This vertical shaft turns a meat spit at 5 rpm and carries its weight: 1,300 N downward and up to 40 N m. We build 150 a year.

Heights are from the lower face of its ball bearing:

- Gear wheel: 18 mm bore, from -83 to -5, with a 6 x 6 x 40 mm round-ended key centred at -44.
- Ball bearing: 25 mm bore, 0 to 12, pressed on.
- Thrust washer: 25 mm bore, pressed on from below, upper face at 37. It carries the weight.
- Lip seal for a 32 mm shaft: 41 to 48.
- Coupling: 20 mm bore up to 82, standing on the shaft at 50, with a 6 mm cross pin at 65.

The shaft enters the bearing housing from above. Fat and water may reach the seal.

The largest diameter belongs in the middle: coupling weight arrives on its top, and the thrust washer takes it from below. I turn a 32 mm collar from 37 to 47, tapering to a shoulder at 50. Below it the shaft steps to 25 mm and then 18 mm, so it drops through the bearing from above. Above it, a 20 mm spigot enters the coupling and ends 2 mm short of the bore's end.

Stainless 304 suits the wet end. At 40 N m the plain 18 mm section sees 16 x 40,000 / (π x 18³) = 35 MPa in shear, which leaves room for the keyway's notch effect.

The bearing seats are 25.006 mm for a light press. The gear end is 17.97 mm and the coupling end 19.97 mm, so both slide together. The keyway is milled 3.5 mm deep, and the pin hole is reamed to 5.98 mm for a press fit.

CAD program (build123d, mm):

```python
"""Spit shaft, upright along z. The ball bearing's lower face, from which the brief's heights run, is at z = 100 (CHANNEL_Z)."""

from build123d import *

CUT = Mode.SUBTRACT
GRIP = 0.02
K5 = 0.006
CHANNEL_Z = 100
COUPLING_Z = 150
COUPLING_PIN_Z = 165
WORM_Z = 56
THRUST_Z = 126
WAYS = {"+X": (1, 0, 0), "-X": (-1, 0, 0), "+Y": (0, 1, 0), "-Y": (0, -1, 0), "+Z": (0, 0, 1), "-Z": (0, 0, -1)}


def point(axis, level, u=0, v=0):
    """The point at that level on the axis; u and v are the other two coordinates, in the order x, y, z."""
    return Vector({"X": (level, u, v), "Y": (u, level, v), "Z": (u, v, level)}[axis[-1]])


def facing(way, origin=(0, 0, 0)):
    """A place whose z axis points that way."""
    return Plane(origin, x_dir=(0, 1, 0) if way[-1] == "X" else (1, 0, 0), z_dir=WAYS[way]).location


def corners(u0, u1, v0, v1, r=0):
    return [(u0, v0, r), (u1, v0, r), (u1, v1, r), (u0, v1, r)]


def outline(points):
    """A sketch through the corners (u, v), or (u, v, radius)."""
    with BuildSketch() as sketch:
        with BuildLine():
            Polyline(*[p[:2] for p in points], close=True)
        make_face()
        for u, v, radius in [p for p in points if len(p) > 2 and p[2]]:
            fillet(sketch.vertices().sort_by_distance((u, v, 0))[0], radius)
    return sketch.sketch


def prism(axis, points, start, end, mode=Mode.ADD, place=Location()):
    """An outline, extruded along the axis from start to end."""
    plane = {"X": Plane.YZ, "Y": Plane.XZ, "Z": Plane.XY}[axis]
    face = place * Pos(point(axis, start)) * plane.location * outline(points)
    extrude(face, end - start, dir=(place * Pos(point(axis, 1))).position - place.position, mode=mode)


def rods(axis, points, d, start, end, mode=Mode.ADD):
    with Locations(*[facing("+" + axis, point(axis, (start + end) / 2, *p)) for p in points]):
        Cylinder(d / 2, abs(end - start), mode=mode)


def holes(axis, points, d, start, end):
    rods(axis, points, d, start, end, CUT)


def turned(profile, axis="Z"):
    """A solid of revolution through the corners (diameter, level), or (diameter, level, radius)."""
    plane = {"X": Plane((0, 0, 0), (0, 1, 0), (0, 0, -1)), "Y": Plane.XY, "Z": Plane.XZ}[axis]
    revolve(plane * outline([(p[0] / 2, *p[1:]) for p in profile]), getattr(Axis, axis))


KEY_WIDE, KEY_LONG, KEY_FLOOR = 6, 40, 5.5
SPIT_KEY = corners(-KEY_WIDE / 2, KEY_WIDE / 2, WORM_Z - KEY_LONG / 2, WORM_Z + KEY_LONG / 2, 2.99)
SPIT_SHAFT = [(0, 20), (16, 20), (17.97, 21), (17.97, CHANNEL_Z - 2), (24, CHANNEL_Z - 2), (25 + K5, CHANNEL_Z - 1), (25 + K5, THRUST_Z + 11), (32, THRUST_Z + 11),
              (32, COUPLING_Z - 3), (29.6, COUPLING_Z), (19.97, COUPLING_Z), (19.97, 179), (18, 180), (0, 180)]

with BuildPart() as part:
    turned(SPIT_SHAFT)
    prism("X", SPIT_KEY, KEY_FLOOR, 10, CUT)
    holes("X", [(0, COUPLING_PIN_Z)], 6 - GRIP, -10, 10)

result = part.part
```
